Please design the top board of a sideboard; we need 500 a year. It closes a solid-timber case, 1,700 mm long and 400 mm deep outside, and should be flush with it all round.

Measure from the middle of the front edge. Two ends stand with their inner faces at 835 mm either side. Each has a tongue 7 mm thick and 7 mm long, starting at that inner face and running from 15 to 385 mm back. A divider in the middle has a tongue 15 mm thick and 7 mm long, from 15 to 370 mm back. The uprights' grain is vertical, so they swell front to back.

A 60 x 25 mm stiffener is glued under each bay, centred 54 mm back. Its three 4 mm screws, 370 mm apart and centred 421.25 mm from the middle, reach 10.5 mm into the top. People will put 50 kg on it, and hands and cloths pass over its edges daily.

The top has to hold three uprights, swell with them and carry 50 kg with the stiffeners' help. I make it of edge-glued mahogany, 1,700 x 400 x 15 mm, with the grain along its length. Its width then grows front to back, as the uprights do.

The tongues sit in routed housings 7.5 mm deep: 7 mm of tongue and 0.5 mm of room for glue. That is half the thickness, and I go no deeper. The end housings are 7.2 mm wide and leave a 7.9 mm lip outside them. All three stop 8 mm from the front edge, so no joint shows there. They run 7 mm past each end of the tongue, which clears the cutter's round corners.

Six pilot holes, 2.8 mm wide and 12 mm deep, take the stiffeners' screws and leave 3 mm of wood above them. The edges of the upper face are rounded to 1.5 mm for hands and lacquer.

The part in FreeCAD (millimetres):

```python
"""Top."""

import FreeCAD as App
import Part
from FreeCAD import Vector

WIDTH = 1700
DEPTH = 400
BOARD = 15
EASE_R = 1.5
TONGUE = 7
SHOULDER = 15
FIT, GLUE_ROOM, CORNER_R = 0.2, 0.5, 3.5  # play across a joint and under it, routed corners
BAY = (WIDTH - 3 * BOARD) / 2
BAY_X = (BAY + BOARD) / 2
END_X = WIDTH / 2 - BOARD
INNER_D = DEPTH - BOARD
TOP_RAIL_Y = 54
TOP_RAIL_SCREW_XS = (-370, 0, 370)
PILOT_D = 2.8
PILOT_DEPTH = 12
SIDES = (-1, 1)


def housing(width, thickness, x):
    """Stopped housing along y for the tenon of a board of this width."""
    across = thickness + FIT
    length = width - 2 * SHOULDER + 4 * CORNER_R
    depth = TONGUE + GLUE_ROOM
    box = Part.makeBox(across, length, depth, Vector(x - across / 2, (width - length) / 2, -depth))
    upright = [e for e in box.Edges if e.BoundBox.ZLength > depth / 2]
    return box.makeFillet(CORNER_R, upright)


def deck():
    """The board with its housings, drawn upside down: the housed face is z = 0, the board lies under it."""
    board = Part.makeBox(WIDTH, DEPTH, BOARD, Vector(-WIDTH / 2, 0, -BOARD))
    for s in SIDES:
        board = board.cut(housing(DEPTH, TONGUE, s * (END_X + TONGUE / 2)))
    return board.cut(housing(INNER_D, BOARD, 0))


result = deck()
lowest = min(result.Faces, key=lambda f: f.CenterOfMass.z)
result = result.makeFillet(EASE_R, lowest.Edges)
pilots = [
    Part.makeCylinder(PILOT_D / 2, PILOT_DEPTH, Vector(b * BAY_X + x, TOP_RAIL_Y, -PILOT_DEPTH))
    for b in SIDES
    for x in TOP_RAIL_SCREW_XS
]
result = result.cut(pilots)
Part.show(result)
```
